To hold a dryer's carousel upright, a sliding pin enters a notch in an 80 mm disc on its shaft. We need 300 pins a year. Distances run outward from the shaft axis, with the pin withdrawn; it moves 7 mm inward.

- Notch: 8.2 mm wide and 7 mm deep, with 45 degree lead-ins that open it to 10.5 mm at the rim. Catch it from 4 degrees off, hold it within 0.3 degrees each way, and clear the disc by 1 mm when withdrawn.
- Guide: 12 mm bore from 44 to 80 mm, sealed by a 9.5 x 1.5 mm O-ring.
- Piston: 8 mm bore, from 87 to 104 mm, sealed by a 5.5 x 1.5 mm O-ring. It pushes with up to 296 N.
- Return spring: its washer, 1.2 mm thick, sits at 133.5 mm under an M5 x 16 screw. Fitting compresses the spring by 11 mm.

A late catch may load the pin sideways with 1,500 N at 37 mm, an estimate.

The sideways jolt decides the material. With the pin in the notch, its 8 mm end leaves the thicker rod 6.5 mm from the load, so bending is 1,500 × 6.5 / 50.3 = 194 MPa. Annealed 316L yields near 200 MPa, so I turn the plunger from aged 17-4PH bar.

The tip has a 1.8 mm chamfer, which leaves a flat 4.4 mm wide. On the round rim the notch's corners stand 7.54 degrees from its middle, and the flat's edge 3.15 degrees from the pin's axis, so the pin catches from 7.54 - 3.15 = 4.39 degrees off, of which play in the guide can take 0.1. A 1.5 mm chamfer would miss the 4 degrees: its 5 mm flat catches only from 7.54 - 3.58 = 3.96 degrees. Withdrawn, the tip clears the disc by 1.5 mm.

The rod is 11.92 mm. With 0.1 mm of play in the notch and 0.056 mm from the guide, the disc can turn 0.24 degrees each way.

A shoulder at 87 mm takes the piston's push. The 7.96 mm tail carries the piston, held by a circlip.

The tail is tapped 16.5 mm deep. The screw therefore catches by 16 - 1.2 - 11 = 3.8 mm before the spring bears, and draws it down.

The model, in build123d:

```python
"""Plunger. Z runs outward from its tip, which lies 41.5 mm from the shaft axis when withdrawn."""

from build123d import *

PITCH = {3: 0.5, 4: 0.7, 5: 0.8, 6.35: 1.27, 16: 1.5}
TAP_DRILL = {3: 2.5, 4: 3.3, 5: 4.2, 6.35: 5.1, 16: 14.5}
EDGE = 0.5  # usual chamfer
DISC_D = 80
TIP_LEAD = 1.8  # leaves a flat small enough to catch the notch from 4 degrees off
CYLINDER_AT = 44
CYLINDER_L = 74
AIR_FLOOR = 36
STROKE = 7
GUIDE_D = 12
CUP_L = 14
CUP_FLOOR = 3.5
PLUNGER_AT, PIN_D, PIN_L, TAIL_TAP = DISC_D / 2 + 1.5, 8, 9, 16.5
PISTON_AT = CYLINDER_AT + AIR_FLOOR + STROKE
HOUSING_AT = CYLINDER_AT + CYLINDER_L
PISTON_L = HOUSING_AT - CUP_L - PISTON_AT
SPRING_L = 26
SPRING_AT = HOUSING_AT - CUP_L + CUP_FLOOR
PLUNGER_L = SPRING_AT + SPRING_L - PLUNGER_AT
TAIL_GROOVE = (7.6, PISTON_AT + PISTON_L - PLUNGER_AT, 0.9)
ROD_GROOVE = (9.5, 30, 2)
STEM_GROOVE = (5.6, 53, 2)
UP = (Align.CENTER, Align.CENTER, Align.MIN)


def boss(d, low, high, mode=Mode.ADD):
    with Locations((0, 0, low)):
        Cylinder(d / 2, high - low, align=UP, mode=mode)


def bore(d, low, high):
    boss(d, low, high, Mode.SUBTRACT)


def recess(root, low, width):
    bore(root, low, low + width)


def groove(d, root, low, width):
    recess(d, low, width)
    boss(root, low, low + width)


def tapped(size, depth):
    """Blind thread, drilled three pitches deeper."""
    Hole(size / 2, depth)
    Hole(TAP_DRILL[size] / 2, depth + 3 * PITCH[size])


def rims(piece, *places):
    """The round edges at these (diameter, height)."""
    return [e for e in piece.edges().filter_by(GeomType.CIRCLE) for d, z in places
            if abs(2 * e.radius - d) < 1e-4 and (e.arc_center - Vector(0, 0, z)).length < 1e-4]


rod, tail = GUIDE_D - 0.08, PIN_D - 0.04
shoulder = PISTON_AT - PLUNGER_AT
with BuildPart() as plunger:
    boss(PIN_D, 0, PIN_L)
    boss(rod, PIN_L, shoulder)
    boss(tail, shoulder, PLUNGER_L)
    groove(rod, *ROD_GROOVE)
    for sizes in STEM_GROOVE, TAIL_GROOVE:
        groove(tail, *sizes)
    chamfer(rims(plunger, (PIN_D, 0)), TIP_LEAD)
    chamfer(rims(plunger, (rod, PIN_L), (tail, PLUNGER_L)), EDGE)
    with Locations((0, 0, PLUNGER_L)):  # the tail screw catches before the spring bears, and draws it down
        tapped(5, TAIL_TAP)

result = plunger.part
```
